This is the fixed column of a floor-standing welding robot; 25 are needed a year. Heights are from the floor, radii from the column's axis. Four M16 anchors hold it, inside a 550 mm square. At the top, 598 up, it takes a waist plate with a rim 326 across and 22 thick, a spigot 272 across that reaches down to 543, and twelve M10 screws on a 300 circle. A motor 130 square hangs inside, 159 wide over its plugs and 285 long with its shaft, and must come out through one side, which a cover of 204 by 329 closes, centred at 225. A connector plate of 116 by 335 sits at the back, centred at 252. Each has eight M5 screws. A level steel peg, 32 across, sits at 550, 100° round from the back on the side away from the motor's cover, and takes 35 kN from either side at a radius of 216. The arm tips the column with 0.9 kN m in steady work, with 1.9 kN m in a hard start or stop, and with up to 59 kN × 0.142 m = 8.4 kN m when it runs on to the shoulder's end stop.

The peg's blow twists the column with 35 kN × 0.216 m = 7.6 kN m. In the closed 8 mm wall above the openings that is about 5 MPa, and the blow at the shoulder's stop bends the same wall with about 12 MPa, so pouring sets the wall there, not strength. That second blow pulls hardest when the arm points over a corner: the anchor at the opposite corner, 0.54 m away, then takes 8.4 kN m / 0.54 m = 15.6 kN alone. A welded column would need a ring, a ledge and a boss welded in, then stress relief. I cast it in ductile iron, which also holds the peg.

The section runs from a rounded square of 376 at the floor to a circle of 346 at the top. A ledge 36 thick takes the waist plate's threads, 22 deep. Under it a boss 80 wide gives the peg's hole 24 mm of metal below, and an M10 set screw comes up through it, so that the peg can be changed.

Two flat pads carry the covers. They are hollow behind a face of 9, close to the wall's thickness, so that they freeze with it, and the M5 threads go right through. The side window is 170 by 290, which passes the motor. Four lugs, 65 high, take the anchors.

The part in CadQuery (millimetres):

```python
"""Pedestal."""

import math
import cadquery as cq

DRAFT = 1  # degrees, on cast faces
LEAD = 0.8  # lead-in of a bored seat
PEDESTAL_H, PEDESTAL_W, PEDESTAL_CORNER, PEDESTAL_WALL = 598, 376, 30, 8
WAIST_D = 346
FOOT_SPAN, FOOT_W, FOOT_H, FOOT_HOLE, FOOT_RECESS = (390, 370), 78, 65, 18, 44  # the feet fit the mill's table
LEDGE_Z, LEDGE_BORE, RIM_BORE, RIM_T = 540, 272, 328, 22
PEG_ANGLE = 260
PEG_Z = 550
PEG_R = 176
PEG_D = 32
PEG_BOSS_W, PEG_BOSS_Z = 80, 510  # under the ledge
PEG_SCREW = 10
PEG_SCREW_R = 149
PAD_X, PAD_RIM, WINDOW_RIM = 190, (2, 8.5), (17, 19.5)  # pads and windows, from the edges of their covers
PAD_WALL, PAD_SIDE = 9, 6  # each pad is cored out from behind, so that it freezes with the wall
PAD_SCREW = 5
PANEL_Z = 252

# covers: way, width, height, z
PANEL_COVER = ((1, 0, 0), 116, 335, PANEL_Z)  # carries the connectors
HATCH_COVER = ((0, 1, 0), 204, 329, 225)  # the waist motor is changed and its gears are greased through here
COVERS = (PANEL_COVER, HATCH_COVER)
WAIST_RIM_PCD = 300
WAIST_RIM_ANGLES = (*range(0, 270, 30), 286, 300, 330)  # one screw stands off the pitch, clear of the peg's socket, so the plate fits one way only
RIM_SCREW, RIM_PITCH, RIM_CORE, RIM_THREAD = 10, 1.5, 8.5, 22

FEET = [(u * FOOT_SPAN[0] / 2, v * FOOT_SPAN[1] / 2) for u in (1, -1) for v in (1, -1)]
RIM_Z = PEDESTAL_H - RIM_T
PEG_SHANK = PEG_R - LEDGE_BORE / 2


def tan(degrees):
    return math.tan(math.radians(degrees))


def polar(r, angle):
    return r * math.cos(math.radians(angle)), r * math.sin(math.radians(angle))


def rounded(width, height, radius):
    return cq.Sketch().rect(width, height).vertices().fillet(radius)


def turned(points):
    """A round piece about the z axis, from its half section."""
    return cq.Workplane("XZ").polyline(points).close().revolve(360, (0, 0, 0), (0, 1, 0))


def pedestal_row(z, inset=0):
    """A rounded square at the floor that runs into a circle at the top."""
    t = z / PEDESTAL_H
    width = PEDESTAL_W + (WAIST_D - PEDESTAL_W) * t - 2 * inset
    corner = PEDESTAL_CORNER + (WAIST_D / 2 - 1 - PEDESTAL_CORNER) * t - inset
    return rounded(width, width, corner).moved(cq.Location((0, 0, z)))


def pad_plane(way, level=PAD_X, z=0):
    x, y, _ = way
    return cq.Workplane(cq.Plane(origin=(x * level, y * level, z), xDir=(-y, x, 0), normal=way))


def pad(way, width, height, z):
    half, top = width / 2 + PAD_RIM[0], z + height / 2 + PAD_RIM[1]
    foot = half + top * tan(DRAFT)
    return pad_plane(way).polyline([(foot, 0), (half, top), (-half, top), (-foot, 0)]).close().extrude(-30)


def pad_window(way, width, height, z):
    window = rounded(width - 2 * WINDOW_RIM[0], height - 2 * WINDOW_RIM[1], 12)
    return pad_plane(way, z=z).placeSketch(window).extrude(-35)


def pad_pocket(way, width, height, z):
    pocket = rounded(width + 2 * (PAD_RIM[0] - PAD_SIDE), height + 2 * (PAD_RIM[1] - PAD_SIDE), 6)
    return pad_plane(way, PAD_X - PAD_WALL, z).placeSketch(pocket).extrude(-35)


def pad_threads(way, width, height, z):
    spots = [(u * (width / 2 - 8), v * (height / 2 - 12)) for u in (1, -1) for v in (1, 1 / 3, -1 / 3, -1)]
    return pad_plane(way, z=z).pushPoints(spots).circle(PAD_SCREW / 2).extrude(-PAD_WALL)


# body
pedestal = cq.Workplane().placeSketch(pedestal_row(0), pedestal_row(PEDESTAL_H)).loft(ruled=True)
for x, y in FEET:
    foot = (
        cq.Workplane()
        .center(x - math.copysign(FOOT_W / 3, x), y - math.copysign(FOOT_W / 3, y))
        .slot2D(2 * math.hypot(FOOT_W / 3, FOOT_W / 3) + FOOT_W, FOOT_W, math.copysign(45, x * y))
        .extrude(FOOT_H, taper=2 * DRAFT)
    )
    pedestal = pedestal.union(foot)
for cover in COVERS:
    pedestal = pedestal.union(pad(*cover))

# room inside, with the peg's boss left standing under the ledge
peg_boss = (
    cq.Workplane()
    .box(PEG_SHANK + 12, PEG_BOSS_W, LEDGE_Z - PEG_BOSS_Z, centered=(True, True, False))
    .translate((PEG_R - PEG_SHANK / 2 - 6, 0, PEG_BOSS_Z))
    .rotate((0, 0, 0), (0, 0, 1), PEG_ANGLE)
)
room = (
    cq.Workplane()
    .placeSketch(pedestal_row(-1, PEDESTAL_WALL), pedestal_row(LEDGE_Z, PEDESTAL_WALL))
    .loft(ruled=True)
)
for cover in COVERS:
    room = room.union(pad_pocket(*cover))
pedestal = pedestal.cut(room.cut(peg_boss))

for cover in COVERS:
    pedestal = pedestal.cut(pad_window(*cover)).cut(pad_threads(*cover))

# anchor holes, with recesses for the anchors' washers
anchor = turned([
    (0, 0),
    (FOOT_HOLE / 2, 0),
    (FOOT_HOLE / 2, FOOT_H - 5),
    (FOOT_RECESS / 2 - 5 * tan(10), FOOT_H - 5),
    (FOOT_RECESS / 2, FOOT_H),
    (0, FOOT_H),
]).val()
pedestal = pedestal.cut(cq.Workplane().pushPoints(FEET).eachpoint(lambda loc: anchor.moved(loc), True))

# seats in the rim and the ledge
seats = turned([
    (0, PEDESTAL_H),
    (RIM_BORE / 2 + LEAD, PEDESTAL_H),
    (RIM_BORE / 2, PEDESTAL_H - LEAD),
    (RIM_BORE / 2, RIM_Z),
    (LEDGE_BORE / 2 + LEAD, RIM_Z),
    (LEDGE_BORE / 2, RIM_Z - LEAD),
    (LEDGE_BORE / 2, PEG_BOSS_Z),
    (0, PEG_BOSS_Z),
])
pedestal = pedestal.cut(seats)

# threads in the rim; the tapping drill runs on below them
drilled = RIM_THREAD + 3 * RIM_PITCH
rim_thread = turned([
    (0, 0),
    (RIM_SCREW / 2, 0),
    (RIM_SCREW / 2, -RIM_THREAD),
    (RIM_CORE / 2, -RIM_THREAD),
    (RIM_CORE / 2, -drilled),
    (0, -drilled - RIM_CORE / 2 * tan(31)),
]).val()
rim_threads = (
    cq.Workplane(origin=(0, 0, RIM_Z))
    .pushPoints([polar(WAIST_RIM_PCD / 2, angle) for angle in WAIST_RIM_ANGLES])
    .eachpoint(lambda loc: rim_thread.moved(loc), True)
)
pedestal = pedestal.cut(rim_threads)

# the peg's socket and its screw
peg_thread = (
    cq.Workplane(origin=(*polar(PEG_SCREW_R, PEG_ANGLE), PEG_BOSS_Z))
    .circle(PEG_SCREW / 2)
    .extrude(PEG_Z - PEG_BOSS_Z - PEG_D / 2 + 1)
)
peg_hole = (
    cq.Workplane(cq.Plane(origin=(*polar(PEG_R + 1, PEG_ANGLE), PEG_Z), xDir=(0, 0, 1), normal=(*polar(1, PEG_ANGLE), 0)))
    .circle(PEG_D / 2)
    .extrude(-(PEG_SHANK + 3))
)
pedestal = pedestal.cut(peg_thread).cut(peg_hole)

result = pedestal
```
